- Locks a microscope's optical head in the ring of its holder, by fingers alone.
- Datum: the ring's axis and top face. The ring is cast aluminium, with a 72 mm bore and its outside 42.3 mm from the axis. A radial M4 x 0.7 thread goes right through its wall, 10 mm below the top face.
- The head's aluminium sleeve, 71.9 mm across, stands in the bore. At the screw's height it has a groove 5 mm wide with a floor 69.5 mm across.
- Tightened with 0.2 N·m, the screw presses on that floor and pushes the sleeve against the far side of the bore.
- One turn back must let the head swivel but not lift out; two turns must let it out.
- Handled daily, and wiped with 70% ethanol.
- 3,000 a year.

Fingers give 0.2 N·m, which an M4 thread turns into 200 / (0.2 x 4) = 250 N. With friction at the tip and at the far side of the bore, that holds the head against 0.15 x 250 x (34.75 + 36) = 2.7 N·m.

The shank is 9.25 mm long. From the ring's outside to the groove's floor is about 7.6 mm, so the knurled head stays more than 1 mm off the ring and all the force goes to the tip. The groove is 1.2 mm deep: one turn draws the tip back 0.7 mm, still inside it, and two turns draw it 1.4 mm, clear of it.

The end tapers to 2.8 mm, so a tip that spreads under pressure still passes the thread. The knurled head is 11.5 mm across, which asks about 200 / 11.5 = 17 N from each of two fingertips.

It is turned from brass, which cuts and knurls easily and runs well in an aluminium thread. Nickel plating keeps it from tarnishing.

The part in CadQuery (millimetres):

```python
"""Thumb screw. Its origin is on its own axis, under the knurled head, not at the ring's datum; z points outward from the ring."""

import math

import cadquery as cq

THUMB_D = 11.5
THUMB_L = 10.5
GROOVE_D = 69.5


def spin(*points):
    """Revolves a half section of (diameter, z) points about z."""
    section = cq.Workplane("XZ").polyline([(d / 2, z) for d, z in points]).close()
    return section.revolve(360, (0, 0, 0), (0, 1, 0))


def knurl(d, start, end, count):
    grooves = cq.Workplane("XY", origin=(0, 0, start)).polarArray(d / 2, 0, 360, count)
    return grooves.polygon(4, 0.35 * math.sqrt(2)).extrude(end - start)


THUMB_SHANK = 44 - GROOVE_D / 2

screw = spin(
    (0, THUMB_L),
    (THUMB_D - 1.2, THUMB_L),
    (THUMB_D, THUMB_L - 0.6),
    (THUMB_D, 0.6),
    (THUMB_D - 1.2, 0),
    (3, 0),
    (3, -1.2),
    (4, -1.2),
    (4, 0.6 - THUMB_SHANK),
    (2.8, -THUMB_SHANK),
    (0, -THUMB_SHANK),
)
screw = screw.cut(knurl(THUMB_D, 0, THUMB_L, 36))

result = screw
```
